Please design the plate that joins a drone's four arms across the middle. One is bonded on top of the arm tubes and one below, 600 a year in all.

The arms are carbon tubes, 20 mm square with 2 mm corner radii. From the craft's centre, y to the tail, the rear pair run at 42° to the x axis from (0, -3) and the front pair mirror them from (0, 3). Each tube starts 18 mm along its line; a nylon ring fills the middle.

Each arm brings a bending moment of 6 N m at its inner end, which the two plates must carry as a couple.

Room: the top plate has 0.7 mm between tubes and deck, adhesive included. Four cups, 12 mm across, pass down beside it at (±46, ±10). Sea water reaches everything here.

The couple's depth is about 20.7 mm, so each arm pulls or pushes on a plate with 6.0/0.0207 = 290 N. With so little height available, the plate must be thin metal. I use 0.5 mm stainless 316, laser cut: aluminium touching carbon in salt water would corrode. It leaves 0.1 mm for adhesive on each face.

The plate is a cross whose four ends reach 48 mm along the arms, 18 mm wide. That gives each tube a lap 30 mm long on its 16 mm flat, and the adhesive sees 290/480 = 0.6 MPa. The faces are scuffed just before bonding.

Across the middle, where two arms pull together, the plate is 46 mm wide: 2 x 290 x cos 42° / (46 x 0.5) = 19 MPa.

A straight side between the arm ends would lie at x = 42 and foul the cups, whose inner edge is at x = 40. So the sides are notched to about x = 28.6, with 12 mm radii in the notches. Front and rear are notched too.

The model, in OpenSCAD:

```openscad
// Gusset. One above and one below the spars: they carry the arms' bending across the middle.

$fn = 96;

ARM_ANGLE = 42;
ARM_Y0 = -3;
SPAR = 20;
GUSSET_T = 0.5;
GUSSET_U = 48;
GUSSET_NOTCH = [26, 22];
END_R = 2;
NOTCH_R = 12;

function polar(r, angle, at = [0, 0]) = at + r * [cos(angle), sin(angle)];

// The point u along an arm and v across it.
function on_arm(u, v = 0) = polar(v, ARM_ANGLE + 90, polar(u, ARM_ANGLE, [0, ARM_Y0]));

function front(point) = [point[0], -point[1]];

// A closed outline from its +x half, given from the nose to the tail.
function both_sides(half) = concat(
    half,
    [for (i = [len(half) - 1 : -1 : 0]) if (half[i][0] != 0) [-half[i][0], half[i][1]]]
);

// An outline with one radius at its outer corners and another at its inner ones.
module rounded(outer, inner) {
    offset(r = outer) offset(delta = -outer)
        offset(r = -inner) offset(delta = inner)
            children();
}

module gusset_plan() {
    ends = [for (side = [-1, 1]) on_arm(GUSSET_U, side * (SPAR / 2 - 1))];
    x = GUSSET_NOTCH[0];
    y = GUSSET_NOTCH[1];
    rounded(END_R, NOTCH_R)
        polygon(both_sides([
            [0, -y], front(ends[1]), front(ends[0]),
            [x, 0],
            ends[0], ends[1], [0, y]
        ]));
}

linear_extrude(height = GUSSET_T) gusset_plan();
```
